Wanted: the fixed support from which a robot's laser scanner hangs. The scanner sits on its own plate, and three sprung screws between that plate and this support level the beam.

- Chassis front wall: upright, outer face 122 mm ahead of the robot's centre. M4 screws from the front at x ±36, 189.5 mm above the floor.
- Levelling screws: M4, from above, at (±42, 202) and (0, 160), x right and y forward from the centre. Their heads bear on the support.
- The plate's top face is 159.5 mm above the floor; the springs need 11 mm above it.
- Hanging mass: 0.35 kg.
- Its sag under this load should tilt the beam by less than 0.1°.
- A fan starts 216 mm above the floor.
- 40 a year, indoors.

Tilt governs this part, since strength is no issue with 3.5 N. The load hangs 80 mm out from the wall. For a 104 mm wide sheet of 2 mm steel, the slope is 3.5 x 80² / (2 x 205,000 x 69) = 0.0008 rad, or 0.05°. The same sheet in aluminium would tilt about three times as far and miss the limit, so I use S235.

The shape is a simple angle. The shelf's underside is 170.5 mm above the floor, which gives the springs their 11 mm. A 24 mm flange turns up against the wall, ends well below the fan, and takes two screws.

All five holes are plain 4.5 mm clearance holes. The levelling screws turn freely in them and pull on threads in the plate below.

It is laser-cut, bent once, tumbled and powder-coated.

The part in build123d (millimetres):

```python
"""Laser bracket."""

import math
from functools import cache
from build123d import *

FRAME_Y = 122
FRAME_T = 2
LASER_Y = 202
LASER_TOP = 157.5
LEVEL_ARM, LEVEL_GAP = 42, 11  # the laser hangs on three sprung screws, which level it
LEVEL_Z = LASER_TOP + FRAME_T + LEVEL_GAP
CLEAR = {3: 3.4, 4: 4.5, 5: 5.5, 6: 6.6, 8: 9}
UP = (0, 0, 1)
FORE = (0, 1, 0)
UNDER = (Align.CENTER, Align.CENTER, Align.MAX)
SIDES = (1, -1)  # right, left; or front, rear


def at(x, y, z, way=UP):
    """A place whose z axis points the given way and whose x axis is level."""
    way = Vector(way)
    return Location(Plane((x, y, z), (1, 0, 0) if abs(way.Z) > 0.999 else Vector(UP).cross(way), way))


def sunk(places, depth):
    return [p * Pos(0, 0, -depth) for p in places]


def grid(place, x, y):
    return [place * Pos(i * x / 2, j * y / 2) for i in SIDES for j in (SIDES if y else (0,))]


LASER_BRACKET_SCREWS = grid(at(0, FRAME_Y + FRAME_T, LEVEL_Z + 19, FORE), 72, 0)
LEVEL_SCREWS = [at(x, LASER_Y + y, LEVEL_Z + FRAME_T) for x, y in ((LEVEL_ARM, 0), (-LEVEL_ARM, 0), (0, -LEVEL_ARM))]


def outline(*corners):
    """A polygon; a corner's third number is its radius."""
    with BuildSketch() as sketch:
        area = sum(a[0] * b[1] - a[1] * b[0] for a, b in zip(corners, corners[1:] + corners[:1]))
        Polygon(*[c[:2] for c in corners][:: 1 if area > 0 else -1], align=None)
        for x, y, radius in (c for c in corners if len(c) > 2):
            fillet(sketch.vertices().sort_by_distance((x, y, 0))[0], radius)
    return sketch.sketch


def both_sides(*corners):
    """The outline that has these corners on the right and their mirror images on the left."""
    return outline(*corners, *[(-c[0], *c[1:]) for c in corners[::-1]])


def drill(d, places, depth=30):
    """Holes that run in from the given places."""
    with Locations(*sunk(places, -1)):
        Cylinder(d / 2, depth + 1, align=UNDER, mode=Mode.SUBTRACT)


def flange(sheet, t, edge, toward, width, length, angle=90, radius=None, corner=3):
    """Bends a leg off a sheet that lies from z = 0 to t on its plane, and gives the leg's plane, whose y runs out from the bend.
    edge: the middle of the bend's start; toward: the way out of the sheet, in degrees; a positive angle folds up."""
    radius = radius or t
    root = Location(sheet) * Pos(*edge) * Rot(0, 0, toward - 90)
    pivot = t + radius if angle > 0 else -radius
    section = Plane(root * Pos(0, 0, t / 2) * Rot(90, 0, 0))
    with BuildSketch(section) as sketch:
        Rectangle(width, t)
    revolve(sketch.sketch, Axis((root * Pos(0, 0, pivot)).position, Plane(root).x_dir * math.copysign(1, angle)), abs(angle))
    leg = Plane(root * Pos(0, 0, pivot) * Rot(angle, 0, 0) * Pos(0, 0, -pivot))
    with BuildSketch(leg) as sketch:
        add(both_sides((width / 2, 0), (width / 2, length, corner) if corner else (width / 2, length)))
    extrude(sketch.sketch, t, leg.z_dir)
    return leg


@cache
def make_laser_bracket():
    t, sheet, half = FRAME_T, Plane.XY.offset(LEVEL_Z), LEVEL_ARM + 10
    with BuildPart() as bracket:
        with BuildSketch(sheet):
            add(both_sides((half, FRAME_Y + 2 * t), (half, LASER_Y + 10, 5)))
        extrude(amount=t, dir=UP)
        flange(sheet, t, (0, FRAME_Y + 2 * t), -90, 2 * half, 24)
        drill(CLEAR[4], LASER_BRACKET_SCREWS + LEVEL_SCREWS, 4)
    return bracket.part


result = make_laser_bracket()
```
